A vibrating feeder's nylon bowl is held on a steel carrier by one central M10 cap screw, tightened to about 15 kN. The bowl shakes at 100 Hz for two shifts a day. Nylon creeps under such a load, and the screw would come loose. Design the piece that prevents this.

Take the carrier's top face as datum. The bowl's hub stands on it, 12 mm high, with a 20.3 mm hole and a flat top 32 mm across. The carrier has an 11 mm hole for the screw, whose head is 16 mm across. Two dowels elsewhere take the twist. The piece stays in the bowl when this is lifted off for cleaning. Screws tumble around it. We build 50 feeders a year.

The screw's load must bypass the nylon, so I put a metal sleeve through the hub, from the screw's head to the carrier.

It is 20 mm outside, which leaves 0.15 mm all round for adhesive, and 11 mm inside. The screw's head bears on 106 mm² of it, so it sees 15,000 / 106 = 142 MPa there and less below.

A flange, 32 mm across and 2 mm thick, lies on the hub's top. It holds the bowl down over the whole flat and gives the screw's head a metal seat. Below it the sleeve is 12 mm long, as the hub is high. Nylon doesn't come out that exactly, though. The flange covers 480 mm² of it, with a modulus of about 1,700 MPa, so squeezing down a hub 0.2 mm too high would take 1,700 x 480 x 0.2 / 12 = 13,600 N. The flange would bend under that, and the nylon creep; a hub that is too low would be loose under the flange. A sleeve turned too short does the same harm as a hub too high. So the sleeve's 12 mm must be held to ±0.05 mm, and the hub faced to between 11.8 and 11.9 mm before the sleeve goes in, which always leaves 0.05 to 0.25 mm under the flange. Bond the two standing on one flat plate, with adhesive under the flange too: it fills the gap that is left, and the hub is held but not crushed.

Stainless 303 turns well and needs no coating that tumbling screws would wear off. The sleeve is turned from bar and parted off.

The part in build123d (millimetres):

```python
"""Bowl sleeve."""

from build123d import *

CLEARANCE = {2: 2.4, 2.5: 2.9, 3: 3.4, 4: 4.5, 5: 5.5, 6: 6.6, 8: 9, 10: 11}
LEAD_IN = 0.5
BOWL_HUB = 12
BOWL_SLEEVE = (20, 32, 2)


def outline(points, plane=Plane.XY):
    """A closed sketch through corners (u, v) or (u, v, radius)."""
    with BuildSketch() as sketch:
        with BuildLine():
            Polyline(*[p[:2] for p in points], close=True)
        make_face()
        for u, v, radius in (p for p in points if len(p) > 2):
            fillet(sketch.vertices().sort_by_distance((u, v, 0))[0], radius)
    return plane * sketch.sketch


def half_section(points):
    """The sketch of a turned piece, from (radius, z)."""
    return outline(points, Plane.XZ)


def drill(bores):
    """Cuts the holes into the part that is being built; threads stand at their major diameter."""
    tools = []
    for b in bores:
        mouth = Plane(b.at, z_dir=b.along)
        tools.append(Solid.make_cylinder(b.d / 2, b.depth, mouth))
        if b.tap:
            tools.append(Solid.make_cylinder(b.tap / 2, b.thread, mouth))
        if b.blind:
            tools.append(Solid.make_cone(b.d / 2, 0, 0.3 * b.d, mouth.offset(b.depth)))
        if b.sink:
            tools.append(Solid.make_cone(b.sink / 2, b.d / 2, (b.sink - b.d) / 2, mouth))
    add(tools, mode=Mode.SUBTRACT)


SLEEVE_R, SLEEVE_TOP = BOWL_SLEEVE[0] / 2, BOWL_HUB + BOWL_SLEEVE[2]
SLEEVE_PROFILE = [(CLEARANCE[10] / 2, 0), (SLEEVE_R - LEAD_IN, 0), (SLEEVE_R, LEAD_IN), (SLEEVE_R, BOWL_HUB), (BOWL_SLEEVE[1] / 2, BOWL_HUB), (BOWL_SLEEVE[1] / 2, SLEEVE_TOP), (CLEARANCE[10] / 2, SLEEVE_TOP)]
profile = SLEEVE_PROFILE
bores = ()

with BuildPart() as piece:
    revolve(half_section(profile), Axis.Z)
    if bores:
        drill(bores)

result = piece.part
```
